This plate holds the drive of a small indoor helicopter drone together; we need 5 a year. Measure x from the mast axis toward the tail, and z from the deck's top, on which it stands.

- Motors: front at x −21.6, face at z 5.3, shaft up; rear at x 31.44, face at z 12.5, shaft down. Each has a 15.5 mm can, flattened to 12 mm along x, a 6.15 mm pilot and two M1.6 threads 11 mm apart, square to x.
- Mast: 5 mm bearing, flange against a face at z 4.9, pushing up with 1.9 N. A 39 mm gear turns from z 7.5 up.
- Idler: 10.64 mm across, on a 2 mm pin at x 24; its bearing's 3.2 mm inner ring ends at z 10.15.
- M2 screws: from the deck at (−21.6, ±11.5) and (26.5, ±11); from the arch at (−30.5, ±4.4), z 6.8, and (26.5, ±11), z 12.5.

Gear backlash is only 0.1 mm. Each motor sheds about 6 W in hover.

With 0.1 mm of backlash, the gear centres must not move as the motors warm up. So one piece of 6061 aluminium carries both motors, the mast bearing and the idler pin, and spreads the heat. The holes that centre them are all bored from below, in one set-up.

- Motor faces are 1.5 mm thick, with 6.2 mm holes that centre the pilots.
- A bridge 1.9 mm thick joins front and rear under the large gear and leaves it 0.7 mm. The bearing's flange pushes up against its underside, so lift can't press the bearing out of its 4.99 mm hole.
- The rear part is hollow to z 11, with an 11.6 mm room for the idler, open at the back for air and a view of the mesh.
- A 3.1 mm boss touches only the inner ring of the idler's bearing. The pin is pressed into a 1.98 mm hole.
- The rear posts are tapped 4.8 mm deep from both ends, for deck and arch.

Black paint finishes it. All holes, threads, motor faces and bearing seats are masked first: a coat of only 0.03 mm would narrow the 6.2 mm holes to 6.14 mm, and the 6.15 mm pilots would no longer go in.

CAD program (FreeCAD, mm):

```python
"""Gear plate. Carries both motors by their pilots, the foot bearing and the idler at fixed centres, and draws the motors' heat off."""

import math
import FreeCAD as App
import Part
from FreeCAD import Vector

DECK_Z, DECK_T = 73, 2
DECK_TOP = DECK_Z + DECK_T
M2 = 2
M2_CORE = 1.6
M16_CLEAR = 1.8
PIN_PRESS = 1.98
MODULE = 0.4
SHIFT = 0.3
MAIN_TEETH, IDLER_TEETH, PINION_TEETH = 96, 24, 12
FRONT_MOTOR_X = -MODULE * (MAIN_TEETH + PINION_TEETH) / 2
IDLER_X = MODULE * (MAIN_TEETH + IDLER_TEETH) / 2
REAR_MOTOR_X = IDLER_X + MODULE * ((IDLER_TEETH + PINION_TEETH) / 2 + 2 * SHIFT)
IDLER_Z = 82.4
IDLER_T = 3.2
IDLER_LIP_T = 0.45
BRIDGE_TOP, BRIDGE_T, BRIDGE_W, FORK_X, BLEND_R = 6.8, 1.9, 9, 14, 2.1
CUP_WALL, FACE_T, MOTOR_PLAY = 1.3, 1.5, 0.4
GEARBOX_TOP = 11
IDLER_ROOM_D = 11.6
BACK_WINDOW_W = 10
SHELF_TOP = GEARBOX_TOP + FACE_T
FOOT_D = 4.8
FOOT_TAP = 4.8
FRONT_FEET, POSTS, TOES = ([(x, s * y) for s in (1, -1)] for x, y in ((FRONT_MOTOR_X, 11.5), (26.5, 11), (-30.5, 4.4)))
MF52 = dict(bore=2, outer=5, width=2.5, flange=6.2)
MR52 = dict(bore=2, outer=5, width=2.5, flange=0)
METAL_TIGHT = 0.01
LEAD_IN = 0.3
NOSE_D = 3.1
IDLER_BEARING_Z = IDLER_Z + IDLER_T - IDLER_LIP_T - MR52["width"]
MOTOR_D = 15.5
MOTOR_FLATS = 12
MOTOR_SCREWS = 11
PILOT_HOLE_D = 6.2
FRONT_FACE_Z = DECK_TOP + BRIDGE_TOP - FACE_T


def bore(d, at, along, depth):
    """The tool for a hole of that depth."""
    return Part.makeCylinder(d / 2, depth, Vector(*at), Vector(*along))


def lead_in(d, at, along):
    """The tool for the chamfer at the mouth of a hole."""
    return Part.makeCone(d / 2 + LEAD_IN, d / 2 - LEAD_IN, 2 * LEAD_IN, Vector(*at), Vector(*along))


def upright_edges(body):
    return [e for e in body.Edges if e.BoundBox.ZLength > 1]


def blended(body):
    """The body with its hollow upright corners rounded."""
    body = body.removeSplitter().Solids[0]
    ring = [Vector(0.05 * math.cos(math.radians(turn)), 0.05 * math.sin(math.radians(turn)), 0) for turn in range(1, 360, 5)]
    hollow = lambda edge: sum(body.isInside(edge.CenterOfMass + step, 1e-6, False) for step in ring) > 37
    return body.makeFillet(BLEND_R, [e for e in upright_edges(body) if hollow(e)])


def motor_body(height, more=0, x=0):
    width = MOTOR_FLATS + 2 * more
    barrel = Part.makeCylinder(MOTOR_D / 2 + more, height, Vector(x, 0, 0))
    return barrel.common(Part.makeBox(width, 2 * MOTOR_D, height, Vector(x - width / 2, -MOTOR_D, 0)))


def lug(start, foot, d, height):
    """A straight arm from start, rounded about the foot."""
    along = (foot - start).normalize() * (d / 2)
    side = Vector(-along.y, along.x, 0)
    outline = Part.Wire([
        Part.LineSegment(start - side, foot - side).toShape(),
        Part.Arc(foot - side, foot + along, foot + side).toShape(),
        Part.LineSegment(foot + side, start + side).toShape(),
        Part.LineSegment(start + side, start - side).toShape(),
    ])
    return Part.Face(outline).extrude(Vector(0, 0, height))


def housing(x, feet, d, height):
    """The wall round the motor at x, with a lug out to each foot."""
    body = motor_body(height, MOTOR_PLAY + CUP_WALL, x)
    for foot in feet:
        body = body.fuse(lug(Vector(x, 0, 0), Vector(*foot, 0), d, height))
    return body


def pedestal():
    length, width = 1.5 * FOOT_D, 2 * TOES[0][1] + FOOT_D
    toe = Part.makeBox(length, width, BRIDGE_TOP, Vector(TOES[0][0] - FOOT_D / 2, -width / 2, 0))
    toe = toe.makeFillet(FOOT_D / 2, upright_edges(toe))
    return blended(housing(FRONT_MOTOR_X, FRONT_FEET, FOOT_D, BRIDGE_TOP).fuse(toe))


def shelf():
    body = housing(REAR_MOTOR_X, POSTS, FOOT_D, SHELF_TOP)
    return blended(body.fuse(Part.makeCylinder(FOOT_D / 2, SHELF_TOP, Vector(IDLER_X, 0, 0))))


def bridge():
    """From the pedestal under the mast, forking round the idler to the two posts."""
    z = BRIDGE_TOP - BRIDGE_T
    points = [Vector(x, s * y, z) for s in (-1, 1) for x, y in ((FRONT_MOTOR_X, BRIDGE_W / 2), (FORK_X, BRIDGE_W / 2), POSTS[0])[::-s]]
    return Part.Face(Part.makePolygon(points + points[:1])).extrude(Vector(0, 0, BRIDGE_T))


def gearbox():
    """The room of the rear pinion and the idler; it is open at the back, for air and a view of the mesh."""
    room = motor_body(GEARBOX_TOP, MOTOR_PLAY, REAR_MOTOR_X)
    room = room.fuse(Part.makeCylinder(IDLER_ROOM_D / 2, GEARBOX_TOP, Vector(IDLER_X, 0, 0)))
    window = Part.makeBox(MOTOR_FLATS, BACK_WINDOW_W, GEARBOX_TOP, Vector(REAR_MOTOR_X, -BACK_WINDOW_W / 2, 0))
    return room.fuse(window).removeSplitter()


IDLER_BOSS_Z = IDLER_BEARING_Z + MR52["width"] - DECK_TOP
MOTOR_FACES = [(FRONT_MOTOR_X, BRIDGE_TOP), (REAR_MOTOR_X, SHELF_TOP)]

plate = pedestal().fuse(shelf()).fuse(bridge()).removeSplitter()
plate = plate.cut(motor_body(FRONT_FACE_Z - DECK_TOP, MOTOR_PLAY, FRONT_MOTOR_X))
plate = plate.cut(gearbox())
plate = plate.fuse(Part.makeCylinder(NOSE_D / 2, GEARBOX_TOP - IDLER_BOSS_Z, Vector(IDLER_X, 0, IDLER_BOSS_Z)))

holes = []
for x, z in MOTOR_FACES:
    holes.append(bore(PILOT_HOLE_D, (x, 0, z), (0, 0, -1), FACE_T))
    for side in (1, -1):
        holes.append(bore(M16_CLEAR, (x, side * MOTOR_SCREWS / 2, z), (0, 0, -1), FACE_T))
holes.append(bore(MF52["outer"] - METAL_TIGHT, (0, 0, 0), (0, 0, 1), BRIDGE_TOP))
holes.append(lead_in(MF52["outer"] - METAL_TIGHT, (0, 0, BRIDGE_TOP - BRIDGE_T), (0, 0, 1)))
holes.append(bore(PIN_PRESS, (IDLER_X, 0, 0), (0, 0, 1), SHELF_TOP))
for x, y in FRONT_FEET + TOES:
    holes.append(bore(M2, (x, y, 0), (0, 0, 1), BRIDGE_TOP))
for x, y in POSTS:
    holes.append(bore(M2_CORE, (x, y, 0), (0, 0, 1), SHELF_TOP))
    for z, way in ((0, 1), (SHELF_TOP, -1)):
        holes.append(bore(M2, (x, y, z), (0, 0, way), FOOT_TAP))
for hole in holes:
    plate = plate.cut(hole)

result = plate.removeSplitter()
Part.show(result)
```
